Each finger servo in a robot hand winds a 0.4 mm line on a spool fixed to its horn, which is 16 mm across with four M2 threads, 2.8 mm deep, on a 12 mm circle. At 0.29 N·m the line must be pulled with at least 75 N; it arrives 4.5 mm above the horn and travels about 16 mm. A ratchet wheel sits on top from 5.5 mm: its socket, 1.8 mm deep, is a 7 mm circle with four arms 3 mm wide that reach 5.2 mm from the axis, at 45° to the threads. One M2 screw down the middle clamps the stack, and its tip ends 1.1 mm above the horn. The knotted line must go in with everything already on the servo. Neighbouring axes are 21.5 mm apart; 800 a year.

A 7 mm drum puts the line's centre at 3.7 mm and pulls with 0.29 / 0.0037 = 78 N. It also just clears the heads of the M2 screws on their 12 mm circle, which stand in counterbores of an 18 mm foot.

The spool is printed in PLA at 0.1 mm layers; its nut pocket, slit and cross need no mould. Three screws hold it, and the fourth place belongs to the knot. There a pocket opens to the rim under a 0.7 mm slit, which passes the line but not its knot, so the line is tied outside and hooked in.

The drum is 2 mm wide, room for three turns side by side. Four dogs on top fill the ratchet's socket and stand between the screws, where a key can pass. A captive M2 nut sits in the foot, 1.2 to 2.8 mm above the horn, so the clamping screw does not pull on plastic threads.

The model, in FreeCAD:

```python
"""Bottom spool."""

import math
import FreeCAD as App
import Part
from FreeCAD import Vector

TENDON_HOLE = 1.2
KNOT_D = 2.8
HORN_PCD = 12
SPOOL_D = 18
DRUM_D = 7
DRUM_W = 2
SPOOL_FOOT = 3.5
SPOOL_KNOT = (0, -6.2)
KNOT_LEDGE, KNOT_SLIT = 1.2, 0.7  # over the bottom spool's knot; the slit passes the line, but not its knot
DOG_W, DOG_R, DOG_H = 3, 5.2, 1.8  # four dogs drive the ratchet, with 22 MPa on their flanks at stall
SPOOL_NUT_Z = 1.2
RATCHET_Z = SPOOL_FOOT + DRUM_W
CLEAR = {2: 2.4, 2.5: 2.9, 3: 3.4, 4: 4.5, 6: 6.6}
HEAD = {2: 4.2, 3: 6.5, 4: 8, 6: 11}
NUT = {2: (4.1, 1.6), 3: (5.6, 2.4), 4: (7.1, 3.2)}  # pocket across flats, height


def polar(r, angle):
    return r * math.cos(math.radians(angle)), r * math.sin(math.radians(angle))


def hexagon(across_flats, height):
    r = across_flats / 2 / math.cos(math.radians(30))
    points = [Vector(*polar(r, 60 * k), 0) for k in range(6)]
    return Part.Face(Part.makePolygon(points + points[:1])).extrude(Vector(0, 0, height))


HORN_HOLES = [polar(HORN_PCD / 2, 90 * k) for k in range(4)]
SPOOL_SCREW_Z = SPOOL_FOOT - 2


def dogs():
    """A cross on the drum's core; its arms stand between the screws."""
    arm = Part.makeBox(2 * DOG_R, DOG_W, DOG_H, Vector(-DOG_R, -DOG_W / 2, RATCHET_Z))
    upright = [e for e in arm.Edges if e.BoundBox.ZLength > DOG_H / 2]
    arm = arm.makeFillet(0.6, upright)
    return [arm.rotated(Vector(0, 0, 0), Vector(0, 0, 1), angle) for angle in (45, -45)]


def knot_pocket(height):
    """A round pocket at the knot, open to the rim."""
    x, y = SPOOL_KNOT
    r = KNOT_D / 2
    right, left = Vector(x + r, y, 0), Vector(x - r, y, 0)
    rim_left, rim_right = Vector(x - r, -SPOOL_D, 0), Vector(x + r, -SPOOL_D, 0)
    wire = Part.Wire([
        Part.Arc(right, Vector(x, y + r, 0), left).toShape(),
        Part.LineSegment(left, rim_left).toShape(),
        Part.LineSegment(rim_left, rim_right).toShape(),
        Part.LineSegment(rim_right, right).toShape(),
    ])
    return Part.Face(wire).extrude(Vector(0, 0, height))


foot = Part.makeCylinder(SPOOL_D / 2, SPOOL_FOOT)
drum = Part.makeCylinder(DRUM_D / 2, DRUM_W + DOG_H, Vector(0, 0, SPOOL_FOOT))
part = foot.multiFuse([drum] + dogs()).removeSplitter()

part = part.cut(Part.makeCylinder((CLEAR[2] - 0.2) / 2, RATCHET_Z + DOG_H))
part = part.cut(hexagon(NUT[2][0], SPOOL_NUT_Z + NUT[2][1]))
for u, v in HORN_HOLES[:3]:
    part = part.cut(Part.makeCylinder(CLEAR[2] / 2 - 0.1, SPOOL_FOOT, Vector(u, v, 0)))
    part = part.cut(Part.makeCylinder(HEAD[2] / 2, SPOOL_FOOT - SPOOL_SCREW_Z, Vector(u, v, SPOOL_SCREW_Z)))

# The knot's pocket, at the fourth place, is open to the rim: the line is knotted outside and hooked in, with the whole stack on the servo
part = part.cut(Part.makeCylinder(TENDON_HOLE / 2, SPOOL_FOOT, Vector(*SPOOL_KNOT, 0)))
part = part.cut(Part.makeBox(KNOT_SLIT, SPOOL_D + SPOOL_KNOT[1], SPOOL_FOOT, Vector(-KNOT_SLIT / 2, -SPOOL_D, 0)))
part = part.cut(knot_pocket(SPOOL_FOOT - KNOT_LEDGE))

result = part.removeSplitter()
Part.show(result)
```
